A welding torch lies on the axis of a robot's tool flange and is gripped by a clamp ahead of it; this piece joins the clamp to the flange's adapter and sets where the torch points, 400 a year. Distances count from the adapter's face and from the axis. The adapter has two M5 clearance holes 34 mm below the axis and 6.5 mm either side, and two 4 mm dowels 44 mm below and 7.5 mm either side; the clamp's flat underside lies 28 mm below the axis from 84 to 126 mm out, with M5 threads on the centre line at 91 and 113 mm and, for 4 mm dowels, a round hole at 88 mm and a slot at 122 mm, offset 7.5 mm to opposite sides. The torch's boot has a 26 mm radius over the first 20 mm, and bending reaches 80 N m when the wrist starts hard.

The torch's aim depends on two faces and their dowels, so the arm is one piece of 6061-T6, 24 mm thick, milled from plate. A bent bracket would spring and lose the aim.

It runs below the torch from 27 to 50 mm off the axis at its root, 1 mm clear of the boot. Its waist is 17 mm high, the weakest section: 80,000 / (24 × 17² / 6) ≈ 69 MPa, well under the alloy's yield of about 250 MPa. The waist's inner corners have a 6.5 mm radius.

The root is tapped for the adapter's two screws and has a round dowel hole and a slot, so that spacing errors don't jam it. Tipping about the root's upper edge, 7 mm away, loads each screw with 80,000 / 7 / 2 ≈ 5.7 kN, so they must be fully tightened. The clamp's screws enter from below in 12 mm deep counterbores, where a key reaches them. Its two dowels are pressed into round holes in the arm, since the clamp has the slot.

The part in CadQuery (millimetres):

```python
"""Holder arm. The x axis is the flange's axis, and the torch points to -x. The adapter's face is at x = -142, and -z is down."""

import math
import cadquery as cq

REAM_UNDER = 0.2
# M5
PITCH = 0.8
TAP_DRILL = 4.2
CLEARANCE = 5.5
COUNTERBORE = 10


def blind_hole(d, depth, core, end):
    """A tapped or reamed hole down from the origin, with drilled room under its tip."""
    r, core_r = d / 2, core / 2
    tip = end + core_r * math.tan(math.radians(20))
    return (
        cq.Workplane("XZ")
        .polyline([(0, 0), (r, 0), (r, -depth), (core_r, -depth), (core_r, -end), (0, -tip)])
        .close()
        .revolve(360, (0, 0, 0), (0, 1, 0))
        .val()
    )


def dowel_hole(d, depth):
    return blind_hole(d, depth, d - REAM_UNDER, depth + 1)


ADAPTER_X = -142
HOLDER_W = 24
CLAMP_X = -226
CLAMP_L = 42
CLAMP_H = 28
HOLDER_ARM = [(ADAPTER_X, -27), (ADAPTER_X, -50), (-250, -50), (-268, -38), (-268, -CLAMP_H), (CLAMP_X, -CLAMP_H), (-224, -33), (-166, -33), (-160, -27)]
ARM_SCREWS = [(y, -34) for y in (-6.5, 6.5)]
SADDLE_SCREWS = [(CLAMP_X - x, 0) for x in (7, 29)]
ARM_DOWELS = [(y, -44) for y in (-7.5, 7.5)]
SADDLE_DOWELS = [(CLAMP_X - 4, 7.5), (CLAMP_X - CLAMP_L + 4, -7.5)]

arm = (
    cq.Workplane("XZ")
    .polyline(HOLDER_ARM)
    .close()
    .extrude(HOLDER_W / 2, both=True)
    .edges("|Y")
    .filter(lambda e: abs(e.Center().z + 33) < 0.1)
    .fillet(6.5)
)

# Counterbores and clearance holes for the saddle screws, from below
underside = cq.Workplane(cq.Plane(origin=(0, 0, -50), xDir=(1, 0, 0), normal=(0, 0, -1)))
arm = arm.copyWorkplane(underside).pushPoints(SADDLE_SCREWS).cboreHole(CLEARANCE, COUNTERBORE, 12)

# Threads for the holder arm screws
adapter_face = cq.Workplane("YZ", origin=(ADAPTER_X, 0, 0))
thread = blind_hole(5, 12, TAP_DRILL, 12 + 2 * PITCH)
arm = arm.cut(adapter_face.pushPoints(ARM_SCREWS).eachpoint(lambda loc: thread.moved(loc), useLocalCoordinates=True))

# A round hole for the first dowel and a slot for the second
arm_dowel = dowel_hole(4, 6)
arm = arm.cut(adapter_face.pushPoints(ARM_DOWELS[:1]).eachpoint(lambda loc: arm_dowel.moved(loc), useLocalCoordinates=True))
slot = cq.Sketch().rect(4 + 2 * 0.6, 4 + 2 * 0.01).vertices().fillet(2)
arm = arm.cut(cq.Workplane("YZ", origin=(ADAPTER_X, *ARM_DOWELS[1])).placeSketch(slot).extrude(-6))

# Saddle dowels
saddle_dowel = dowel_hole(4, 7)
arm = arm.cut(
    cq.Workplane("XY", origin=(0, 0, -CLAMP_H))
    .pushPoints(SADDLE_DOWELS)
    .eachpoint(lambda loc: saddle_dowel.moved(loc), useLocalCoordinates=True)
)

result = arm
```
